Hot helium leaves a hermetic pump's steel shell through this fitting, and a copper tube of 12.7 mm takes it on. Oil runs down the inside of the shell's wall, and as little of it as possible should go along.

The shell is 177.8 outside with a 4.76 wall, and has a radial hole of 19.05. Taking the pump's axis and the hole's axis as datum, the tube ends 95.9 from the pump's axis. Inside, the motor's winding ends 19 below the hole's axis, and a bearing housing stays within 47 of the pump's axis at this height.

The gas is at 20 bar and about 70 °C, 5.5 g/s; the relief valve opens at 29.6 bar. The joints must stay tight for good. We build 2,000 pumps a year.

Oil on the wall would run straight into a flush outlet. So the spigot goes on through the wall and ends 23 mm inside it, where the film can't reach the mouth. It still stops 14 mm short of the bearing housing and passes 9.5 mm above the winding.

I turn it from bright mild steel bar, which welds to the shell. The 18.95 mm spigot fits the hole, and a 22.2 mm shoulder sets the depth. On the round shell that shoulder leaves up to 0.7 mm at its sides, which the weld fills. At 29.6 bar the gas pushes outward with 2.96 × 285 = 840 N, a small load for a seam all round.

The outer end has a socket 12.8 mm wide and 8 mm deep for brazing the tube. Behind it an 11 mm bore runs through; at 20 bar the gas moves at about 21 m/s.

CAD program (FreeCAD, mm):

```python
"""Discharge boss. It reaches into the pump, past the oil that runs down the wall."""

import FreeCAD as App
import Part
from FreeCAD import Vector

SNORKEL_L = 28
SLIP = 0.1  # in sockets and laps that are brazed or welded
BOSS_D = 22.225
BOSS_L = 15
SPIGOT_HOLE = 19.05
SOCKET = 8
SPIGOT_D = SPIGOT_HOLE - SLIP
GAS_D = 12.7


def turned(profile):
    """Revolves corners (diameter, z) about z."""
    points = [Vector(d / 2, 0, z) for d, z in profile]
    face = Part.Face(Part.makePolygon(points + points[:1]))
    return face.revolve(Vector(0, 0, 0), Vector(0, 0, 1), 360)


def boss(*bore, spigot):
    """A boss with its shoulder on z = 0; bore: the inside, from the mouth down."""
    return turned([(SPIGOT_D, -spigot), (SPIGOT_D, 0), (BOSS_D, 0), (BOSS_D, BOSS_L - 1), (BOSS_D - 2, BOSS_L), *bore])


def socket(tube, mouth=BOSS_L):
    return [(tube + SLIP, mouth), (tube + SLIP, mouth - SOCKET), (round(tube - 2), mouth - SOCKET)]


result = boss(*socket(GAS_D), (round(GAS_D - 2), -SNORKEL_L), spigot=SNORKEL_L)
Part.show(result)
```
